The flight battery of a quadcopter, up to 0.95 kg, is strapped on top of this plate, which also closes the body. It stands on eight 5 mm standoffs with M3 threads at (±12.5, −86.5), (±14.5, ±37) and (±11.5, 86.5), x across and y aft from the centre. The battery rests on a rubber pad 26 wide, 62 long and 3 thick, glued on at (0, 2), and its two 20 mm straps loop under the plate. Two camera plates, 2.5 thick, come up into it with tabs 5.5 long at (±10.75, −77). Two battery leads of 4.5 mm, side by side on the centreline, rise past it at y = 87.5. At full thrust the aircraft pulls about 7 g. Propeller tips pass 37 mm from the centreline. Volume is 500 a year, and carbon sheet isn't available.

At 7 g a 0.95 kg battery presses with 0.95 × 9.81 × 7 = 65 N. The pad lies between the middle pairs of standoffs, so these four carry it. As a beam of 74 between them, 34 wide and 2 thick, with the load spread over the pad's 62, the plate bends with 32.5 × (37 − 15.5) = 700 N mm. That is 700 / (34 × 2² / 6) = 31 MPa, and the laminate bears about 100. A flat plate does this, so it is 2 mm phenolic laminate routed in one set-up.

The outline follows the standoffs: 33 wide at the nose, 40 across the shoulders at the middle pairs and 34 between them. At least 2.3 mm of laminate is left round every 3.2 hole, and the edge stays well inside the propeller tips. The tail has an open notch, 11 wide at its root and 17 at the mouth. The two leads, 9.2 across together, lie in it and needn't be threaded through when the plate comes off. The camera slots are 0.05 larger than the tabs, with drilled corners. Eight 4 x 13 slots lie in pairs fore and aft. They take ties or straps up to 12 wide and are too short for the battery's 20 mm straps, which go round the plate's edges just fore and aft of the shoulders.

The part in build123d (millimetres):

```python
"""Top plate."""

import math
from build123d import *

TOP_T = 2
M3_CLEAR = 3.2
CORNER_R = 2
NOSE_POST, WAIST_POST, TAIL_POST = (12.5, -86.5), (14.5, 37), (11.5, 86.5)
NOSE_EAR = [(9, -91), (16.5, -91)]
TOP_OUTLINE = [(4, -83), *NOSE_EAR, (16.5, -48), (20, -43), (20, -28), (17, -24), (17, 26), (20, 30), (20, 45), (16.5, 50), (16.5, 65), (19, 71), (14.5, 91), (8.5, 91), (5.5, 81)]
STRAP_SLOTS = (-66, -48.5, 54, 72)
STRAP_X = 6.5
STRAP_L = 13
STRAP_W = 4
STRAP_R = 1.2
CAMERA_Y = -79
CAMERA_W = 19
CHEEK_T = 2.5
TAB_AT = 2
TAB_L = 5.5
TAB_PLAY = 0.05
DOG_BONE_D, DOG_BONE_IN, SLOT_R = 1.2, 0.25, 1
POSTS = [(side * x, y) for x, y in (NOSE_POST, (WAIST_POST[0], -WAIST_POST[1]), WAIST_POST, TAIL_POST) for side in (-1, 1)]
CHEEK_X = (CAMERA_W + CHEEK_T) / 2


def rounded_outline(points, radii):
    """A face within the points, each corner rounded."""
    corners, arcs = [Vector(p) for p in points], []
    for k, (corner, radius) in enumerate(zip(corners, radii)):
        before, after = ((corners[(k + step) % len(corners)] - corner).normalized() for step in (-1, 1))
        half = math.radians(before.get_angle(after)) / 2
        crown = corner + (before + after).normalized() * radius * (1 / math.sin(half) - 1)
        arcs.append((corner + before * radius / math.tan(half), crown, corner + after * radius / math.tan(half)))
    face = Face(Wire([edge for last, arc in zip(arcs[-1:] + arcs, arcs) for edge in (Edge.make_line(last[2], arc[0]), Edge.make_three_point_arc(*arc))]))
    return face if face.normal_at().Z > 0 else -face


def symmetric(half):
    """A plate's face from the left half of its outline."""
    points = half + [(-x, y) for x, y in reversed(half)]
    return rounded_outline(points, [CORNER_R] * len(points))


def tab_slot():
    return RectangleRounded(CHEEK_T + TAB_PLAY, TAB_L + TAB_PLAY, SLOT_R, mode=Mode.PRIVATE)


def tab_slots():
    """For the camera plates' square tabs; the corners are drilled out."""
    slot = tab_slot()
    with BuildSketch() as slots:
        with Locations((-CHEEK_X, CAMERA_Y + TAB_AT), (CHEEK_X, CAMERA_Y + TAB_AT)):
            add(slot)
            with GridLocations(CHEEK_T + TAB_PLAY - 2 * DOG_BONE_IN, TAB_L + TAB_PLAY - 2 * DOG_BONE_IN, 2, 2):
                Circle(DOG_BONE_D / 2)
    return slots.sketch


slots = tab_slots()
with BuildPart() as plate:
    with BuildSketch():
        add(symmetric(TOP_OUTLINE))
        with Locations(*POSTS):
            Circle(M3_CLEAR / 2, mode=Mode.SUBTRACT)
        with Locations(*[(side * STRAP_X, y) for y in STRAP_SLOTS for side in (-1, 1)]):
            RectangleRounded(STRAP_W, STRAP_L, STRAP_R, mode=Mode.SUBTRACT)
        add(slots, mode=Mode.SUBTRACT)
    extrude(amount=TOP_T)

result = plate.part
```
